The fuel tap of a small carrier screws into the underside of its steel tank, whose wall is only 1.5 mm thick. I need the fitting between them.

The tank has a 14 mm hole for it. The tap has 10 mm of M10 x 1 male thread and is set in sealant. It hangs below the tank, where it gets knocked, and hirers turn its lever with gloves on. As much of the petrol as possible should drain, and nothing may stand up inside the tank to trap water and dirt around it.

A 1.5 mm wall holds only a turn and a half of thread, so the thread needs its own body. It is turned from S235 bar, which welds to the tank without trouble.

The body is 20 mm across and stands 9 mm below the tank, with a flat shoulder against the wall to carry knocks on the tap. A 13.8 mm spigot centres it in the hole. The spigot is 1.5 mm long, the same as the wall, so it ends flush inside and the tank drains to its floor.

Body and spigot together give 10.5 mm of thread, enough for all 10 mm of the tap's. The thread is tapped on the lathe, and chased after welding in case the heat has distorted it.

CAD program (build123d, mm):

```python
"""Outlet boss, drawn upside down: z = 0 is the shoulder against the tank's underside, and +z points down, away from the tank."""

from build123d import *

TANK_WALL = 1.5
OUTLET_D = 20
OUTLET_H = 9
OUTLET_PILOT = 13.8
TAP_M = 10


def outline(corners, plane=Plane.XY):
    """A face through corners (x, y) or (x, y, radius)."""
    if sum(a[0] * b[1] - a[1] * b[0] for a, b in zip(corners, corners[1:] + corners[:1])) < 0:
        corners = corners[::-1]
    with BuildSketch() as face:
        Polygon(*[c[:2] for c in corners], align=None)
        for x, y, *radius in corners:
            if radius:
                fillet(face.vertices().sort_by_distance((x, y, 0))[0], radius[0])
    return plane * face.sketch


def turned(corners):
    """The half section (radius, z) of a piece about z."""
    return outline(corners, Plane.XZ)


with BuildPart() as boss:
    revolve(turned([(TAP_M / 2, -TANK_WALL), (OUTLET_PILOT / 2, -TANK_WALL), (OUTLET_PILOT / 2, 0), (OUTLET_D / 2, 0), (OUTLET_D / 2, OUTLET_H - 0.5), (OUTLET_D / 2 - 0.5, OUTLET_H), (TAP_M / 2, OUTLET_H)]))

result = boss.part
```
